- Job: seal a suction pool cleaner's foot loosely to floor and walls, so that it holds on, and turn freely round that foot.
- Datum: the floor, on the foot's axis.
- Foot: neck 102 mm across; below it a sole 124 mm across, top at 8 mm; above it a lip 108 mm across and two tabs about 65 mm off the axis, undersides at 11.9 mm. Seven channels, 8 mm high, run in through the sole.
- Put on and taken off by hand from below, over the sole.
- Must ride over ledges and fold where floor meets wall.
- Sand and small leaves must reach the channels.
- Lifting pull through the foot: 100 N.
- Carton width: 480 mm.
- Pool water and sun; 40,000 a year.

Grip grows with area, so the disc takes 430 mm of the carton's 480. It has to stretch over the sole, from a 104 mm bore to 124 mm, or 19%. That calls for a rubbery material: TPU, moulded in one piece with its fins.

The hub is 3 mm thick in a 3.9 mm groove and has 1 mm of play round the neck, so it turns freely. Its hold at 100 N has to be tested. Just outside the sole it thickens to 5.8 mm, which stiffens the hub. From there the underside forms a dome that leads debris to the channels. Six 10 mm holes and 42 of 6 mm let water and dirt in from above.

The rim is 3 mm thick and ends in 36 tongues, each with a fin up to 27 mm high. The fins' leading edges rise at about 45 degrees and climb ledges. Four slits help the rim fold at a wall. The eight score lines are only 1 mm wide and 0.5 mm deep; they leave 2.5 mm of the rim's 3 mm and hardly soften it, but show where more slits can be cut if it proves too stiff.

The model, in build123d:

```python
"""Disc."""

import math
from build123d import *

DISC_R, DISC_BORE_R, SHEET = 215, 52, 3
HUB_R, HUB_BOTTOM, HUB_TOP = 67, 8.3, 11.3
STEP_R, STEP_Z, FLAT_R, VALLEY_R, HEEL_R = 90, 8.4, 148, 169, 194
FINS, FIN_ROOT_R, FIN_HEIGHT, FIN_TIP = 36, 164, 27, 3
FIN_BASE_T, FIN_TIP_T, TONGUE_W, VALLEY_W = 4, 2.2, 8, 4
HOLE_GROUPS, HOLE_D, BIG_HOLE_D, BIG_HOLE_R = 6, 6, 10, 82
MIDDLE_ROW, SIDE_ROW, SIDE_ROW_ANGLE, SLIT_W = (95, 118, 142), (98, 123), 15, 1
SLIT_ANGLES, SCORE_DEPTH = (15, 45, 195, 225), 0.5
HUB_RAMP_R, HUB_RAMP_Z, DOME_Z = 64.5, 5.5, 4.4
SOLE_R = 62


def polar(r, degrees):
    return r * math.cos(math.radians(degrees)), r * math.sin(math.radians(degrees))


def outline(points, plane=Plane.XZ):
    """A closed sketch through the points; a point in a list of its own is the middle of an arc."""
    with BuildSketch(plane) as sketch:
        with BuildLine():
            ring = [*points, points[0]]
            for k, (a, b) in enumerate(zip(ring, ring[1:])):
                if isinstance(b, list):
                    ThreePointArc(a, b[0], ring[k + 2])
                elif not isinstance(a, list):
                    Line(a, b)
        make_face()
    return sketch.sketch


tip = (DISC_R - FIN_TIP, FIN_HEIGHT - FIN_TIP)
at_tip = lambda degrees: tuple(a + b for a, b in zip(tip, polar(FIN_TIP, degrees)))
with BuildPart() as fin:
    extrude(outline([(FIN_ROOT_R - 3, 1.5), (HEEL_R - 1, 1.5), [(204.5, 10.5)], at_tip(-25), [at_tip(45)], at_tip(118), [(188, 14.5)]]), FIN_BASE_T, both=True)
    wedge = [(-FIN_BASE_T / 2, 0), (FIN_BASE_T / 2, 0), (FIN_TIP_T / 2, FIN_HEIGHT + 1), (-FIN_TIP_T / 2, FIN_HEIGHT + 1)]
    extrude(outline(wedge, Plane.YZ), DISC_R + 1, dir=(1, 0, 0), mode=Mode.INTERSECT)
with BuildSketch() as plan:
    pitch, rim = 360 / FINS, []
    tongue, valley = math.degrees(TONGUE_W / 2 / HEEL_R), math.degrees(VALLEY_W / 2 / VALLEY_R)
    for k in range(FINS):
        a, b = k * pitch, (k + 0.5) * pitch
        rim += [polar(HEEL_R - 1, a - tongue), [polar(HEEL_R + 0.5, a)], polar(HEEL_R - 1, a + tongue), polar(VALLEY_R + 1, b - valley), [polar(VALLEY_R, b)], polar(VALLEY_R + 1, b + valley)]
    add(outline(rim, Plane.XY))
    for r in MIDDLE_ROW:
        with PolarLocations(r, HOLE_GROUPS):
            Circle(HOLE_D / 2, mode=Mode.SUBTRACT)
    for r in SIDE_ROW:
        with PolarLocations(r, 2 * HOLE_GROUPS, SIDE_ROW_ANGLE):
            Circle(HOLE_D / 2, mode=Mode.SUBTRACT)
    with PolarLocations(BIG_HOLE_R, HOLE_GROUPS, 180 / HOLE_GROUPS):
        Circle(BIG_HOLE_D / 2, mode=Mode.SUBTRACT)
    # Slits let the rim fold up a wall
    with Locations(*[Rot(0, 0, angle) * Pos(SIDE_ROW[-1], 0) for angle in SLIT_ANGLES]):
        Rectangle(HEEL_R - SIDE_ROW[-1], SLIT_W, align=(Align.MIN, Align.CENTER), mode=Mode.SUBTRACT)
with BuildPart() as score:
    floor = [(STEP_R, STEP_Z - SCORE_DEPTH), (FLAT_R, SHEET - SCORE_DEPTH), (HEEL_R, SHEET - SCORE_DEPTH)]
    extrude(outline(floor + [(HEEL_R, HUB_TOP), (STEP_R, HUB_TOP)]), SLIT_W / 2, both=True)
    split(bisect_by=Plane.YZ.offset(SIDE_ROW[-1]))
with BuildPart() as disc:
    top = [(HEEL_R + 2, SHEET), (FLAT_R, SHEET), (STEP_R, STEP_Z), (STEP_R - 0.6, STEP_Z + 0.6), (HUB_R + 1, HUB_TOP - 1.3), [(HUB_R, HUB_TOP - 0.4)], (HUB_R - 1.5, HUB_TOP), (DISC_BORE_R, HUB_TOP)]
    # The dome underneath leads debris to the sole's channels; a ring ramp blends it into the sole, and stiffens the hub that keeps the head upright
    under = [(DISC_BORE_R, HUB_BOTTOM), (SOLE_R + 1.5, HUB_BOTTOM), (HUB_RAMP_R, HUB_RAMP_Z), (STEP_R, DOME_Z), (FLAT_R, 0), (HEEL_R + 2, 0)]
    revolve(outline(top + under), Axis.Z)
    extrude(plan.sketch, FIN_HEIGHT, both=True, mode=Mode.INTERSECT)
    with Locations(*[Rot(0, 0, angle) for angle in range(SIDE_ROW_ANGLE, 360, 2 * SIDE_ROW_ANGLE) if angle not in SLIT_ANGLES]):
        add(score.part, mode=Mode.SUBTRACT)
    with PolarLocations(0, FINS):
        add(fin.part)

result = disc.part
```
